- One of four arms that carry a mower's cutting deck, with its engine, and keep it level while the height is set.
- Root: fixed on a 14 mm steel shaft, which turns it.
- Tip: fastened to the end of a 14 mm cross rod with an M8 thread in it. The axes are 130 mm apart.
- Swing: from 9° to 41° below level.
- The deck's top always lies 16 mm below the rod's axis and reaches under the arm.
- Loads per arm: 20 N m about the shaft when the deck strikes a stump; 43 N sideways on a 40° slope.
- All four must match closely in length, or the deck binds. 1,200 a year.

A flat link does this job, cut by laser from 3.42 mm mild steel. The laser holds the 130 mm between the holes alike on all four. The tip hole is 8.3 mm, closer than a usual clearance hole for M8, so little play is added to that length.

The root is 34 mm wide round a 14.2 mm hole, which leaves a broad edge for the weld to the shaft. The stump's 20 N m bends the arm edgewise, where it is strong: about 32 MPa. Sideways it is thin. With both ends held, 43 N gives about 2.8 N m and 44 MPa at the root.

The tip has a radius of 14 mm and so stays 2 mm above the deck. Straight tangents join the two ends, and the part needs no fold.

The model, in build123d:

```python
"""Lift arm."""

from math import asin, atan2, cos, degrees, hypot, radians, sin
from build123d import *

T_BEAM = 3.42
BAR_D = 14
ARM_L = 130


def polar(radius, angle):
    return radius * cos(radians(angle)), radius * sin(radians(angle))


def link_outline(plane, a, ra, b, rb):
    """Two circles and the tangents between them."""
    way = degrees(atan2(b[1] - a[1], b[0] - a[0]))
    turn = 90 - degrees(asin((ra - rb) / hypot(b[0] - a[0], b[1] - a[1])))
    with BuildSketch(plane) as sketch:
        with BuildLine():
            foot = ThreePointArc(*[Vector(a) + polar(ra, way + k) for k in (turn, 180, -turn)])
            head = ThreePointArc(*[Vector(b) + polar(rb, way + k) for k in (-turn, 0, turn)])
            Line(foot @ 1, head @ 0)
            Line(head @ 1, foot @ 0)
        make_face()
    return sketch.sketch


def circles(plane, holes):
    """(u, v, diameter) on a plane."""
    with BuildSketch(plane) as sketch:
        for u, v, d in holes:
            with Locations((u, v)):
                Circle(d / 2)
    return sketch.sketch


length = ARM_L
root_r = 17
tip_r = 14
tip_hole = 8.3
t = T_BEAM

with BuildPart() as link:
    extrude(link_outline(Plane.XY, (0, 0), root_r, (length, 0), tip_r), t)
    extrude(circles(Plane.XY, [(0, 0, BAR_D + 0.2), (length, 0, tip_hole)]), t, mode=Mode.SUBTRACT)

result = link.part
```
